Between elbow and wrist, a robot's arm steps down from a large actuator to a small one. This link joins them.

- Coordinates: z is the elbow's axis with its seam at z = 0; x runs toward the wrist.
- Elbow unit: seat 74.5 mm across, z = 2.5 to 13; behind it the unit is 36 mm across and ends at z = 26.
- Wrist unit: seat 58 mm across, its axis parallel to x at z = 10, its seam at x = 207, entering 2.5 to 13 mm; behind it 42 mm across, ending 32 mm from the seam.
- Both seats: six M3 radial threads, 7 mm from the seam. Cover rings fit collars of 82 and 64 mm, and reach 10.5 mm to each side of the seam.
- The elbow bends ±150°. Apart from the collar, keep 43 mm from its axis below z = 11.
- Flat cables run through.
- Loads: 30 N m at the elbow, 10 N m at the wrist.
- Keep it light; fibre lay-up isn't available. Ten a year.

The load falls from 30 N m to 10 along this link, so its section can shrink with it. A thin casting follows that taper at no extra cost. I choose investment-cast A356 with a 1.5 mm wall.

The elbow end is a dome 84 mm wide. By x = 95 the shell has narrowed to 63 mm, close to the small collar's 64. Outside the collar its lower side stays at z = 11 near the elbow and comes down only beyond x = 46, outside the other link's sweep.

At x = 46 the section is about 74 × 41 mm. As a thin ellipse its modulus is near 2,880 mm³, and 30 N m gives about 10 MPa.

The wrist's axis lies 10 mm above the elbow's seam. After casting I bore the collars to 74.55 and 58.05 mm and face their ends, which stop on the units' shoulders 2.5 mm from the seams. The elbow collar's face and the wrist collar's bore set that offset. The collars' 3.7 and 3 mm walls take countersunk screws, so nothing stands proud under the rings.

The part in CadQuery (millimetres):

```python
"""Forearm shell."""

import math
import cadquery as cq

CLEAR = 3.4  # M3
SINK = 6.8  # ISO 10642 heads
LEAD_IN = 0.5

# seat (the diameter that the shells fit over), collar, screws
LARGE = (74.5, 82, 6)
SMALL = (58, 64, 6)
SHELL_STOP = 2.5
SEAT_END = 14
SCREW_ROW = 7
LINK_WALL, COLLAR_PLAY = 1.5, 0.05  # of the cast shells, and in their bored collars
FOREARM = 207
FOREARM_OFFSET = 10
FOREARM_ROWS = [(0, 42, 11, 18, 56, 0.85, 0.56), (46, 37, 11, 22, 52, 0.75, 0.56), (95, 31.5, 1, 22, 46.5, 0.58, 0.56), (145, 31, -16, 13, 43.5, 0.55, 0.55),
                (182, 32.5, -22.5, 10, 42.5, 0.55, 0.55), (196, 32.5, -22.5, 10, 42.5, 0.55, 0.55)]
COLLAR_END = SEAT_END + 2


def turned_at(z, angle=15):
    """A place on the Z axis, turned about it."""
    return cq.Location((0, 0, z), (0, 0, 1), angle)


def spokes_of(count, d, z, start=0):
    """Places round a cylinder, pointing outward."""
    return [cq.Location((0, 0, 0), (0, 0, 1), start + 360 * k / count) * cq.Location((d / 2, 0, z), (0, 1, 0), 90) for k in range(count)]


def turned(points):
    """A solid turned about Z from an outline of (diameter, z)."""
    return cq.Workplane("XZ").polyline([(d / 2, z) for d, z in points]).close().revolve(360, (0, 0, 0), (0, 1, 0)).val()


def eased(rows, count):
    """Rows at even steps, on curves that pass through the given rows and never overshoot them."""
    steps = [math.hypot(b[0] - a[0], 0.5 * (b[2] - a[2])) for a, b in zip(rows, rows[1:])]
    rates = [[(v - u) / h for u, v in zip(a, b)] for a, b, h in zip(rows, rows[1:], steps)]
    slopes = [[1] + [0] * 6, *([2 * p * q / (p + q) if p * q > 0 else 0 for p, q in zip(a, b)] for a, b in zip(rates, rates[1:])), rates[-1]]
    out = []
    for i in range(count):
        s, k = i * sum(steps) / (count - 1), 0
        while k < len(steps) - 1 and s > steps[k]:
            s, k = s - steps[k], k + 1
        t, h = s / steps[k], steps[k]
        out.append([(1 + 2 * t) * (1 - t) ** 2 * a + t * (1 - t) ** 2 * h * p + t * t * (3 - 2 * t) * b + t * t * (t - 1) * h * q
                    for a, b, p, q in zip(rows[k], rows[k + 1], slopes[k], slopes[k + 1])])
    return out


def quadrants(row, side):
    """The lower and the upper curve of one side of a section. A fullness of 0.55 gives an ellipse, 1 nearly a corner."""
    x, half, z0, mid, z1, under, over = row
    y = side * half
    return [cq.Edge.makeBezier([cq.Vector(x, 0, z), cq.Vector(x, y * full, z), cq.Vector(x, y, mid + (z - mid) * full), cq.Vector(x, y, mid)])
            for z, full in ((z0, under), (z1, over))]


def spoon(rows, wall=0, count=18):
    """A smooth body along X through rows (x, half width, bottom, widest line, top, fullness below, fullness above).
    Its first section is swung round Z into a dome. With a wall: the room inside."""
    rows = eased(rows, count)
    if wall:
        near = [(rows[k - 1], rows[min(k + 1, count - 1)]) if k else None for k in range(count)]
        thick = [[wall * (math.hypot(1, (n[1][i] - n[0][i]) / (n[1][0] - n[0][0])) if n else 1) for i in range(5)] for n in near]
        rows = [(r[0], r[1] - t[1], r[2] + t[2], r[3], r[4] - t[4], *r[5:]) for r, t in zip(rows, thick)]
    shank = cq.Solid.makeLoft([cq.Wire.assembleEdges(quadrants(r, 1) + quadrants(r, -1)) for r in rows])
    lower, upper = quadrants(rows[0], 1)
    axis = cq.Edge.makeLine(lower.startPoint(), upper.startPoint())
    half = cq.Face.makeFromWires(cq.Wire.assembleEdges([lower, upper, axis]))
    dome = cq.Solid.revolve(half, 180, cq.Vector(0, 0, 0), cq.Vector(0, 0, 1))
    # the flat faces where the two meet are left out
    skin = [f for f in shank.Faces() + dome.Faces() if abs(f.Center().x) > 0.5]
    return cq.Solid.makeSolid(cq.Shell.makeShell(skin)).fix()


# The frame at the link's roll joint; its z points into the link.
roll_end = cq.Location(cq.Plane(origin=(FOREARM, 0, FOREARM_OFFSET), xDir=(0, 0, 1), normal=(-1, 0, 0)))
link_ends = [(LARGE, cq.Location()), (SMALL, roll_end)]

# The outside of the link
skin = cq.Workplane(obj=spoon(FOREARM_ROWS))
for (seat, collar, screws), where in link_ends:
    skin = skin.union(cq.Workplane(cq.Plane(where * turned_at(SHELL_STOP))).circle(collar / 2).extrude(COLLAR_END - SHELL_STOP))

# Its hollow. The collar at the roll tapers into the wall.
roll_seat = SMALL[0]
taper = turned([(0, 0), (roll_seat + 12, 0), (roll_seat + 12, SEAT_END + 5), (roll_seat - 3, SEAT_END - 2.5), (0, SEAT_END - 2.5)])
room = cq.Workplane(obj=spoon(FOREARM_ROWS, LINK_WALL)).cut(taper.moved(roll_end * turned_at(0)))
for (seat, collar, screws), where in link_ends:
    room = room.union(cq.Workplane(cq.Plane(where * turned_at(-COLLAR_END / 2))).circle((seat + COLLAR_PLAY) / 2).extrude(1.5 * COLLAR_END))

shell = skin.cut(room)
for (seat, collar, screws), where in link_ends:
    bore = seat + COLLAR_PLAY
    lead_in = cq.Solid.makeCone(bore / 2 + LEAD_IN + 1, bore / 2 - 1, LEAD_IN + 2)
    shell = shell.cut(lead_in.moved(where * turned_at(SHELL_STOP - 1)))

    # radial screws
    wall, sink = (collar - seat) / 2, SINK + 0.32
    hole = turned([(0, 0.3), (sink, 0.3), (sink, 0), (CLEAR, (CLEAR - sink) / 2), (CLEAR, -wall - 0.3), (0, -wall - 0.3)])
    for place in spokes_of(screws, collar, SCREW_ROW, 180 / screws):
        shell = shell.cut(hole.moved(where * place * turned_at(0, 40)))

result = shell
```
